Above the electrical contact rings of an exoskeleton's knee brake runs a greased needle bearing, and this piece keeps its grease from creeping down the shaft onto the rings. The shaft is ground to 15 mm and turns at up to 47 rpm, both ways; the bearing's cup sits in a 20.97 mm bore, and 0.5 mm below it the bore closes to a lip of 16 mm. Twenty are needed a year, and there is no pressure to hold back.

There is no pressure and hardly any speed: 47 rpm on 15 mm is 0.04 m/s. A flat rubber washer is enough, and a lip seal would not fit the 0.5 mm of height anyway.

I cut it by laser from 0.5 mm NBR sheet, which stands grease. The bore is 14.8 mm, so it grips the shaft by 0.1 mm all round and wipes it with little drag. The outside is 20.8 mm, just free in its seat, so the washer goes in flat and doesn't buckle. The bearing's cup above and the lip below keep it in place without glue.

The model, in CadQuery:

```python
"""Shaft wiper. Held between the needle cup and the sleeve's lip, it keeps grease off the contact rings."""

import cadquery as cq

WIPER = (14.8, 20.8, 0.5)

bore, outside, high = WIPER

result = cq.Workplane("XY").circle(outside / 2).circle(bore / 2).extrude(high)
```
